A rolling machine's front frame needs a cover that keeps metal scale out and holds a sliding bar in place. Positions are (across, up) in mm from the middle of the frame's front face, which is 200 x 270. Two 54 mm sleeves turn at (8, ±62.5), each inside an 88 mm opening. Felt rings, 54 x 70 mm and 4.8 mm thick in all, must be held squeezed into the 4 mm behind the cover. A 36 mm opening at (-61.4, 104.5) has to be closed. The bar, 20 x 6 mm, runs across at height 0 in a slot flush with the face. Blocks 15 mm high are fixed to its front on both sides and should stop 35 mm either side of the sleeves' centre line. Rotating dies pass 7 mm in front of the frame. 150 a year are needed.

Everything here can be cut in one flat sheet, so it is 3 mm S235, laser-cut, countersunk and painted, with no press tool. Three millimetres leaves 4 mm to the dies, and the countersunk M4 heads add nothing to that.

The outline, 162 x 249 mm, covers both felt openings and the 36 mm one. The holes for the sleeves are 55 mm, so there is 0.5 mm all round and the plate still overlaps the felts by 7.5 mm.

Two slots 16 mm high come in from the sides and let the blocks through. The bar is 20 mm high, so 2 mm of plate holds it above and below. The slots stop at a 60 mm bridge in the middle. Their ends are round, and a 15 mm block touches 35 mm from the centre line. Eight screws hold the plate, six of them round the felts, which push back. The paint is masked where the bar slides.

The model, in CadQuery:

```python
"""Cover plate."""

import cadquery as cq

CLEAR = {4: 4.5, 5: 5.5, 6: 6.6, 10: 11, 12: 13.5}
FRAME_W = 200
ROLL_CENTRES = 125
ROLL_X = 8
ROLLS = [(ROLL_X, ROLL_CENTRES / 2), (ROLL_X, -ROLL_CENTRES / 2)]
SLEEVE_D = 54
PLATE_X, PLATE_Z, PLATE_T, PLATE_HOLE_D = (-87, 75), (-117, 132), 3, SLEEVE_D + 1
PLATE_SLOT_W, BRIDGE_W, PLATE_CSK_D = 16, 60, 8.4  # DIN 965 heads
PLATE_SCREWS = [(-41, 121), (-78, -17), *[(ROLL_X + x, h) for x, h in
                [(40, 101), (40, 24), (-40, 24), (40, -24), (40, -101), (-40, -101)]]]

slots = (
    cq.Workplane("XY")
    .pushPoints([(ROLL_X + side * (BRIDGE_W + FRAME_W) / 2, 0) for side in (-1, 1)])
    .slot2D(FRAME_W, PLATE_SLOT_W)
    .extrude(PLATE_T)
)

plate = (
    cq.Workplane("XY")
    .box(PLATE_X[1] - PLATE_X[0], PLATE_Z[1] - PLATE_Z[0], PLATE_T, centered=False)
    .translate((PLATE_X[0], PLATE_Z[0], 0))
    .cut(slots)
    .faces(">Z")
    .workplane(origin=(0, 0, PLATE_T))
    .pushPoints(ROLLS)
    .hole(PLATE_HOLE_D)
    .pushPoints(PLATE_SCREWS)
    .cskHole(CLEAR[4], PLATE_CSK_D, 90)
)

result = plate
```
